Each of four landing struts on a 16 kg drone needs a bracket under the body plate. One design should serve both sides. 1,200 a year, outdoors.

Datum: where the strut's axis meets the plate's underside, x outward, z up, mm.
- M4 screws come up through the bracket into threads above the plate, at (3.7, 22.6), (3.7, -22.6) and (-18.9, 0).
- Strut: carbon tube, 20 outside, leaning outward 23.5° as it goes down. Its top end is 10 along the axis from the datum. A broken strut must be replaceable without taking the bracket off.
- The plate ends about 20 outboard.
- Inboard of x = -18.7 a battery wall leaves only 11 of height below the plate, over y = ±21.
- Hard landing: 235 N upward at the skid, 152 outboard and 349 below the datum.

A landing tries to lift the outer edge of the bracket into the plate and pull the inner screw out. The bracket bears on the plate to about x = 16. The moment about that edge is 235 N x 135 mm = 32 N m. Even if the inner screw, 35 mm away, took all of it, the pull would be 900 N, which an M4 screw bears.

I mill it from 6061-T6, since the leaning bore needs solid metal round it. The flange is 5 mm thick. With a 4 mm screw head it takes 9 of the 11 mm under the battery wall.

The strut enters a 20 mm bore about 42 mm deep. Near the mouth the collar is 2.5 mm thick and slit 1.5 mm wide, and an M4 screw through a lug pinches it shut, so the bracket lets the strut go when one screw is loosened. The flange and its holes are symmetrical about the strut's plane, so the same piece turned round fits the other side.

The part in build123d (millimetres):

```python
"""Strut bracket. Its origin is where the strut's axis meets the lower plate."""

import math
from build123d import *

ARM_Z = 395
CLEAR = {3: 3.4, 4: 4.5}  # clearance holes
PLATE_GAP = 46
LOWER_T = 3
FLOOR_Z = ARM_Z - PLATE_GAP / 2
BELLY_Z = FLOOR_Z - LOWER_T
JOINT_R = 174
SOCKET_BACK = -75
SOCKET_NECK = -33
WEB_T = 10
SOCKET_SCREWS = (SOCKET_BACK + WEB_T / 2, SOCKET_NECK - WEB_T / 2)
SOCKET_SCREW_Y = 11
SKID_X = 252
LEG_D = 20
STRUT_L = 358
PAD_D = 40
LEAN = 23.5
SKID_Z = PAD_D / 2
TEE_SEAT = 12.5
SLIT = 1.5
LEG_L = (BELLY_Z - SKID_Z) / math.cos(math.radians(LEAN))
HIP_X = SKID_X - LEG_L * math.sin(math.radians(LEAN))  # where a strut's axis meets the lower plate
HIP_L, HIP_W, HIP_ROUND, HIP_T, HIP_WING, HIP_FILLET = 52, 26, 22, 5, 5.5, 4.5
HIP_BORE = HIP_L - (LEG_L - TEE_SEAT - STRUT_L)
LUG_OUT, LUG_W, LUG_SCREW, LUG_SINK, SAW_D, SAW_AT = 25, 20, (19, 6.5), 4, 50, (33, 16)


def on_diagonal(x, y):
    """A point of the front right arm joint, in the frame."""
    return (JOINT_R + x - y) / math.sqrt(2), (JOINT_R + x + y) / math.sqrt(2)


HIP_INNER = on_diagonal(SOCKET_SCREWS[0], -SOCKET_SCREW_Y)
HIP_OUTER = on_diagonal(SOCKET_SCREWS[1], -SOCKET_SCREW_Y)
STRUT_Y = HIP_INNER[1]
HIP_SPACER = (HIP_OUTER[0], 2 * STRUT_Y - HIP_OUTER[1])
HIP_HOLES = [(x - HIP_X, y - STRUT_Y) for x, y in (HIP_OUTER, HIP_INNER, HIP_SPACER)]
HIGH = (Align.CENTER, Align.CENTER, Align.MAX)


def rounded(corners):
    """A face through corners (x, y, radius), each rounded."""
    arcs = []
    for a, b, c in zip(corners[-1:] + corners, corners, corners[1:] + corners[:1]):
        p = Vector(b[:2])
        u, v = (Vector(a[:2]) - p).normalized(), (Vector(c[:2]) - p).normalized()
        half = math.radians(u.get_angle(v)) / 2
        arcs.append((p + u * b[2] / math.tan(half), p + (u + v).normalized() * (b[2] / math.sin(half) - b[2]), p + v * b[2] / math.tan(half)))
    edges = [e for arc, after in zip(arcs, arcs[1:] + arcs[:1]) for e in (Edge.make_three_point_arc(*arc), Edge.make_line(arc[2], after[0]))]
    face = Face(Wire(edges))
    return face if face.normal_at().Z > 0 else -face


def polygon(points):
    face = Face(Wire.make_polygon(points))
    return face if face.normal_at().Z > 0 else -face


def frame_at(origin, x_dir, z_dir):
    return Plane(origin, x_dir, z_dir).location


def down(x, y, z):
    """A place whose z points down."""
    return frame_at((x, y, z), (1, 0, 0), (0, 0, -1))


HIP_MOUTH = Rot(0, -LEAN, 0) * down(0, 0, -HIP_L)  # the bracket's mouth: z points down the strut, x outward
LUG_SEAT = HIP_MOUTH * Pos(LUG_SCREW[0], 0, -LUG_SCREW[1])

at = lambda out, along: (lambda p: (p.X, p.Z))((HIP_MOUTH * Pos(out, 0, along - HIP_L)).position)
meets = lambda out, z: at(out, (out * math.sin(math.radians(LEAN)) - z) / math.cos(math.radians(LEAN)))
half, (wing_x, wing_y), heel = HIP_W / 2, HIP_HOLES[0], HIP_HOLES[1][0]
toe, crook = meets(half, -HIP_T)[0], at(half, HIP_L - HIP_ROUND - 5)
flange = [(heel - HIP_WING, half - 2, 4), (wing_x - HIP_WING / 2, wing_y + HIP_WING, 4), (wing_x + HIP_WING, wing_y + HIP_WING, 4), (toe, half + 2, 2)]
with BuildPart() as bracket:
    with BuildSketch():
        add(rounded(flange + [(x, -y, r) for x, y, r in flange[::-1]]))
    extrude(amount=-HIP_T)
    with BuildSketch(Plane.XZ) as side:
        add(polygon([(heel, 0), (heel, -HIP_T), meets(-half, -HIP_T), at(-half, HIP_L - HIP_ROUND), at(LUG_OUT, HIP_L - HIP_ROUND),
                     at(LUG_OUT, HIP_L - HIP_ROUND - 1.5), crook, (toe, -HIP_T), (toe, 0)]))
        for corner in (meets(-half, -HIP_T), crook):
            fillet(side.vertices().sort_by_distance((*corner, 0))[0], HIP_FILLET)
    extrude(amount=half, both=True)
    with BuildSketch(Plane(HIP_MOUTH)) as collar:
        Circle(half - 0.5)
        with Locations((LUG_OUT / 2, 0)):
            RectangleRounded(LUG_OUT, LUG_W, 1.5)
        fillet([v for v in collar.vertices() if 2 < v.X < half and abs(abs(v.Y) - LUG_W / 2) < 0.01], 5.5)
    extrude(amount=-HIP_ROUND)
    with Locations(HIP_MOUTH):
        Cylinder(LEG_D / 2, HIP_BORE, align=HIGH, mode=Mode.SUBTRACT)
        Cone(LEG_D / 2, LEG_D / 2 + 0.5, 0.5, align=HIGH, mode=Mode.SUBTRACT)
    with BuildSketch(Plane(HIP_MOUTH * Rot(90, 0, 0))):  # the saw's slit
        with Locations((SAW_AT[0], 0)):
            SlotCenterToCenter(2 * SAW_AT[1], SAW_D, rotation=90)
    extrude(amount=SLIT / 2, both=True, mode=Mode.SUBTRACT)
    with Locations(LUG_SEAT * Rot(-90, 0, 0) * Pos(0, 0, LUG_W / 2)):
        CounterBoreHole(CLEAR[4] / 2, 4, LUG_SINK, LUG_W)
    with Locations(*HIP_HOLES):
        Hole(CLEAR[4] / 2, HIP_T)

result = bracket.part
```
